The swinging handle of a pool robot can be set straight or 14° to either side, and this part, one at each leg, keeps the setting until a finger frees it with about 4 N. Each leg's pivot slides round a cover wall of 174 mm outer radius about the robot's upright axis, 2.5 mm thick, in a slot 14.5 mm high that ends 11 mm beyond the pivot's axis at either outer setting; the pivot's neck, 16 × 14 mm, passes through it and ends in an 11.7 mm round trunnion on which the leg swings, with the leg's inner face at 180 mm radius. Measured from the trunnion's axis, the wall has three windows, 5.4 × 6.6 mm and 14° apart, the matching one lying 11 mm aside and 20 mm below. Lifting loads pass through the neck; sun and chlorine don't spare the part, and 60,000 are made a year.

A lock with its own spring saves a separate one, and acetal springs well. Sun and chlorine attack plain acetal, so it must be a UV-stabilised copolymer, and its life in pool water is still to be tested. A plate, hollowed to the wall's curve and 2.2 mm thick at its middle, has a pocket that fits the neck, so it moves with the pivot. A collar fills the gap to 0.3 mm from the leg and leaves the leg free to swing on the trunnion.

Below the plate runs an arm 10 mm wide with a tooth of 5 × 6 mm that stands 1.8 mm into a window. A tab at the arm's end takes the finger. With 4 N about 39 mm from the root, the arm alone bends some 1.8 mm at the tooth and sees 4 × 39 / 8.1 = 19 MPa, which acetal stands many times. But it hangs on the plate by a strip only 4 mm wide, which the finger twists. At the arm's thickness of 2.2 mm the strip would see 4 × 41 / 4.7 = 35 MPa of shear, close to acetal's yield and too much for a spring that is lifted often. So it is thickened outward to 4 mm, from the plate down across the arm's full width; the shear is then 4 × 41 / 13.3 = 12 MPa, and the leg still clears the strip by 2.8 mm.

Two tongues beside the neck run in the slot and meet its ends at the outer settings, so the tooth isn't the end stop. One moulding serves both legs, turned by half a turn.

The part in build123d (millimetres):

```python
"""Handle lock. Keyed on the pivot's neck, with two tongues in the shell's slot. The tooth of its spring arm stands in a window of the race, until a finger lifts the arm's end with 4 N"""

import math
from build123d import *

WALL = 2.5  # usual moulded wall
DRAFT = 0.6  # least draft, degrees
RACE_R = 174  # the side shell's curved race for the pivots
NECK_W, NECK_H, SLIDER_W, TRUNNION_D = 16, 14, 22, 11.5
LOCK_T = 2.2
LOCK_ARM_Z = -20
LOCK_ARM_W = 10
LOCK_ROOT = -16
TOOTH_X, TOOTH_W, TOOTH_H, TOOTH_L = 11, 5, 6, 1.8
LEG_IN = 180
LOCK_OUT = LEG_IN - 0.3
SIDE = Plane.XZ  # x along, y up, z out of the near side


def slope(angle):
    return math.tan(math.radians(angle))


def rect(x0, x1, y0, y1, r=0):
    return [(x0, y0, r), (x1, y0, r), (x1, y1, r), (x0, y1, r)]


def centred(w, h, r=0, at=(0, 0)):
    return rect(at[0] - w / 2, at[0] + w / 2, at[1] - h / 2, at[1] + h / 2, r)


def corners_of(corners):
    """Each corner's point and radius, and the directions of the sides before and after it."""
    points = [Vector(c[0], c[1]) for c in corners]
    for k, c in enumerate(corners):
        yield points[k], c[2] if len(c) > 2 else 0, (points[k] - points[k - 1]).normalized(), (points[(k + 1) % len(points)] - points[k]).normalized()


def inset(corners, by):
    """An anticlockwise outline moved inward, its radii following."""
    moved = []
    for point, r, before, after in corners_of(corners):
        point += Vector(-before.Y - after.Y, before.X + after.X) * (by / (1 + before.dot(after)))
        moved.append((point.X, point.Y, r and max(r - math.copysign(1, before.cross(after).Z) * by, 0.3)))
    return moved


def outline(corners):
    """A face from corners (x, y) or (x, y, radius)."""
    ends = []
    for point, r, before, after in corners_of(corners):
        half = math.acos(max(-1, min(1, before.dot(after)))) / 2
        crest = point + (after - before).normalized() * (r / math.cos(half) - r) if r else None
        ends.append((point - before * (r * math.tan(half)), crest, point + after * (r * math.tan(half))))
    edges = []
    for (start, crest, end), following in zip(ends, ends[1:] + ends[:1]):
        if crest is not None:
            edges.append(Edge.make_three_point_arc(start, crest, end))
        edges.append(Edge.make_line(end, following[0]))
    return Face(Wire(edges))


def blend(levels, plane=Plane.XY, mode=Mode.ADD):
    """A ruled loft through (corners, height) levels."""
    add(Solid.make_loft([(plane.offset(z) * outline(corners)).outer_wire() for corners, z in levels], ruled=True), mode=mode)


def pad(corners, z0, z1, draft=DRAFT, plane=Plane.XY, mode=Mode.ADD):
    """An outline at z0, extruded to z1 and narrowing by the draft."""
    if draft:
        blend([(corners, z0), (inset(corners, abs(z1 - z0) * slope(draft)), z1)], plane, mode)
    else:
        extrude(plane.offset(z0) * outline(corners), amount=z1 - z0, dir=plane.z_dir, mode=mode)


def pocket(corners, z0, z1, draft=DRAFT, plane=Plane.XY):
    pad(corners, z0, z1, draft, plane, Mode.SUBTRACT)


def turned(profile, places=((0, 0),), plane=Plane.XY, mode=Mode.ADD):
    """A profile of (r, z) corners, revolved at each place."""
    solid = Solid.revolve(Plane.XZ * outline(profile), 360, Axis.Z)
    add([plane * solid.moved(Pos(*place)) for place in places], mode=mode)


def hole(places, d, z0, z1, draft=0, plane=Plane.XY, lead=0):
    """Holes of diameter d at their mouth z0, narrowing to z1, with a lead-in."""
    r, way = d / 2 - abs(z1 - z0) * slope(draft), math.copysign(lead, z1 - z0)
    turned([(0, z0), *([(d / 2 + lead, z0), (d / 2, z0 + way)] if lead else [(d / 2, z0)]), (r, z1), (0, z1)], places, plane, Mode.SUBTRACT)


CENTRE = [(0, 0)]

face, low, high = RACE_R + LOCK_T, LOCK_ARM_Z - LOCK_ARM_W / 2, LOCK_ARM_Z + LOCK_ARM_W / 2
with BuildPart() as arm:
    turned([(RACE_R, low), (face, low), (face, 0), (RACE_R, 0)])
    pad([(-20, low, 2), (16, low), (16, high), (LOCK_ROOT, high, 0.9), (LOCK_ROOT, high + 6), (-20, high + 6)], 150, 190, 0, SIDE, Mode.INTERSECT)
    pad([(15, 0.65 - RACE_R), (15, 0.65 - face), (24, -LOCK_OUT), (25, LOCK_T - LOCK_OUT)], low, high, 0)  # the finger tab
    pad([(-20, low, 2), (LOCK_ROOT, low), (LOCK_ROOT, high + 6), (-20, high + 6)], RACE_R, face + 1, 0, SIDE)  # makes the strip 4 thick, since the finger twists it
with BuildPart() as lock:
    pad(centred(40, 26, 5), RACE_R - 1.3, face, 1, SIDE)
    pad(centred(NECK_W + 5.4, NECK_H + 5.4, 3), RACE_R + 2, LOCK_OUT, 1, SIDE)
    hole(CENTRE, 2 * RACE_R, -20, 20)
    add(arm.part)
    pad(centred(TOOTH_W, TOOTH_H, 0.5, (TOOTH_X, LOCK_ARM_Z)), RACE_R, RACE_R - 0.35 - TOOTH_L, 1, SIDE)
    pad(centred(SLIDER_W, NECK_H, 1), RACE_R + 1, RACE_R - WALL + 0.1, 0, SIDE)
    pocket(centred(NECK_W + 0.3, NECK_H + 0.3), 170, RACE_R + 2.1, 0, SIDE)
    hole(CENTRE, TRUNNION_D + 0.6, RACE_R, LEG_IN, plane=SIDE)

result = lock.part
```
